- Body of a robot joint: joins motor, gear and cast link, and leads out the motor's heat.
- Datum: the link's seat face, z = 0, + toward the gear.
- Link: bore 95 below the seat. Ten M4 screws, 6 kN each, come through the gear on a 102 circle, at 30° steps without 90° and 270°; two short ones there hold the gear alone. A 4 mm dowel at 15°.
- Gear: brim 110 across, bore 90, at z = 7. Its grease must stay in.
- Stator: 85 x 13, front at z = -6.5; windings 80.2 across reach 5.5 further.
- Shaft bearing 42 x 7 from z = 0, free to slide, with a 1 mm spring washer before it. Shaft seal 37 x 4 from z = 9.5.
- End cap at z = -27.5: three M2.5 screws on a 90 circle, at 0°, 120° and 240°, a 2 mm pin at 90°. It holds the shaft's rear bearing, so its spigot, 85.03 x 1.5, is centred in the stator's bore with 0.01 of play.
- Peak torque 210 N m; gear cam within 0.02 of the axis.
- 600 a year.

Nearly every face is round about one axis and has to run true to it, so this is a turned part. 6061 leads heat well from stator to link.

A flange, 110 across and 7 thick, lies clamped between gear and link. Friction carries the torque: 10 x 6 kN x 0.15 x 0.051 m = 459 N m, against 210. The dowel only clocks it.

The barrel fits the link's bore and is 5 mm thick round the stator, which is bonded in against a shoulder at z = -6.5. That wall also holds the end cap's three threads and its pin.

Toward the gear a spigot of 89.99 centres the brim with 0.01 of play, to keep the cam within its 0.02. In the middle, the bearing's 42 mm bore ends at a lip, with the seal's seat in a short nose beyond.

An O-ring groove, 93 in mean diameter, lies inside the screw circle, so grease cannot creep out along the screws.

The model, in FreeCAD:

```python
"""Motor housing 25."""

import math

import FreeCAD as App
import Part
from FreeCAD import Vector

FIT = 0.04  # comes off each pilot
GEAR_FIT = 0.01  # but off the gear's spigot and the end cap's only this: with the cam pressed on, they leave it 0.01 off the gear's axis, where 0.02 is allowed
PRESS = 0.02
BOND = 0.04  # glue line of a round seat, on the diameter
PITCH = {2: 0.4, 2.5: 0.45, 3: 0.5, 4: 0.7, 5: 0.8}
CLEAR = {2: 2.4, 2.5: 2.9, 3: 3.4, 4: 4.5, 5: 5.5, 8: 9}
REAM_STOCK, REAM_ROOM = 0.2, 1  # a blind reamed hole is drilled so much smaller and deeper
GLAND_W = 1.5
GLAND_DEEP = 0.75
CAP_PLATE, CAP_SPIGOT, WAVE_ROOM = 5, 1.5, 1
SEAL_LIP = 1.5
SEAL_W = 4
BRIM_SPIGOT = 2.5
WINDING_ROOM = 1
CAP_SCREWS = 3
CAP_SCREW_LENGTH = 10
PIN = 2
PIN_LENGTH = 6
CAP_PIN_ANGLE = 90


class U25:
    gear_d = 110  # silk-hat gear with crossed roller bearing
    bolt_circle = 102
    bolt = 4
    bolts = 12
    motor_d = 85  # frameless motor
    stack = 13
    winding = 5.5
    rim = 2.2
    flange = 7  # housing
    barrel = 95
    cap_screw = 2.5
    bearing_d = 42
    bearing_w = 7
    seal_d = 37

    stack_front = -WINDING_ROOM - winding
    stack_back = stack_front - stack
    barrel_end = stack_back - winding - WINDING_ROOM - CAP_SPIGOT
    wave_seat = bearing_w + WAVE_ROOM
    seal = wave_seat + SEAL_LIP
    nose = seal + SEAL_W
    lip_d = min(seal_d - 1.5, bearing_d - 2.5)  # shoulders that touch a bearing's outer ring only
    brim_bore = bolt_circle - 12


def polar(radius, angle):
    return radius * math.cos(math.radians(angle)), radius * math.sin(math.radians(angle))


def circle_of(diameter, count, start=0):
    return [polar(diameter / 2, start + 360 * k / count) for k in range(count)]


def hold_holes(u):
    """Two of the gear's holes take the short screws that keep it on the housing."""
    return circle_of(u.bolt_circle, 2, 90)


def mount_holes(u):
    return [p for k, p in enumerate(circle_of(u.bolt_circle, u.bolts, 90)) if k % (u.bolts // 2)]


def seat_dowel(u):
    """Clocks a unit in the link that holds it; it is as thick as the screws beside it."""
    return polar(u.bolt_circle / 2, 180 / u.bolts)


def cap_holes(u):
    return circle_of((u.barrel + u.motor_d) / 2, CAP_SCREWS)


def cap_pin(u):
    return polar((u.barrel + u.motor_d) / 4, CAP_PIN_ANGLE)


def corners(outline):
    """Points in the XZ plane of an outline of (diameter, z) or (diameter, z, chamfer) corners."""
    points = [Vector(d / 2, 0, z) for d, z, *_ in outline]
    out = []
    for k, (here, corner) in enumerate(zip(points, outline)):
        around = (points[k - 1], points[(k + 1) % len(points)])
        out += [here + (p - here).normalize() * corner[2] for p in around] if len(corner) > 2 else [here]
    return out


def turned(outline):
    """A round piece about the z axis, from the outline of its half section."""
    points = corners(outline)
    half = Part.Face(Part.makePolygon(points + points[:1]))
    return half.revolve(Vector(0, 0, 0), Vector(0, 0, 1), 360)


def band(bore, outside, low, high):
    """The outline of a plain ring."""
    return [(bore, low), (outside, low), (outside, high), (bore, high)]


def discs(places, diameter, z, height):
    return [Part.makeCylinder(diameter / 2, height, Vector(x, y, z)) for x, y in places]


def tap_drill(thread):
    return thread - PITCH[thread]


PIN_DEPTH = PIN_LENGTH / 2 + 0.5


def reamed(diameter, press, depth):
    """Diameter and depth of a dowel's blind hole, tight (-1) or sliding (1), and of its drilled hole."""
    return (diameter + press * PRESS, depth), (diameter - REAM_STOCK, depth + REAM_ROOM)


def housing_outline(u):
    nose, coils, spigot = u.bearing_d + 5, u.motor_d - 2 * u.rim - 0.4 + 2 * WINDING_ROOM, u.flange + BRIM_SPIGOT
    return [(u.motor_d + BOND, u.barrel_end, 0.3), (u.barrel - FIT, u.barrel_end, 0.3), (u.barrel - FIT, 0), (u.gear_d, 0, 0.3), (u.gear_d, u.flange, 0.3),
            (u.brim_bore - GEAR_FIT, u.flange), (u.brim_bore - GEAR_FIT, spigot, 0.3), (nose, spigot), (nose, u.nose, 0.3), (u.seal_d, u.nose, 0.3), (u.seal_d, u.seal),
            (u.lip_d, u.seal), (u.lip_d, u.wave_seat), (u.bearing_d, u.wave_seat), (u.bearing_d, 0, 0.3), (coils, 0), (coils, u.stack_front), (u.motor_d + BOND, u.stack_front)]


def cap_thread(u):
    """Depth of the end cap's threads in the barrel, and of their drilled holes."""
    depth = CAP_SCREW_LENGTH - CAP_PLATE + 1.5
    return depth, depth + 1.5


def brim_gland(u):
    """Mean diameter of the O-ring's groove under the flexspline's brim, inside its screws."""
    return u.brim_bore + 3


u = U25

housing = turned(housing_outline(u))
housing = housing.cut(turned(band(brim_gland(u) - GLAND_W, brim_gland(u) + GLAND_W, u.flange - GLAND_DEEP, u.flange)))
housing = housing.cut(discs(mount_holes(u), CLEAR[u.bolt], 0, u.flange))
housing = housing.cut(discs(hold_holes(u), u.bolt, 0, u.flange))
housing = housing.cut(discs([seat_dowel(u)], u.bolt - PRESS, 0, u.flange))
for diameter, depth in zip((u.cap_screw, tap_drill(u.cap_screw)), cap_thread(u)):
    housing = housing.cut(discs(cap_holes(u), diameter, u.barrel_end, depth))
for diameter, depth in reamed(PIN, 1, PIN_DEPTH):
    housing = housing.cut(discs([cap_pin(u)], diameter, u.barrel_end, depth))

result = housing
Part.show(result)
```
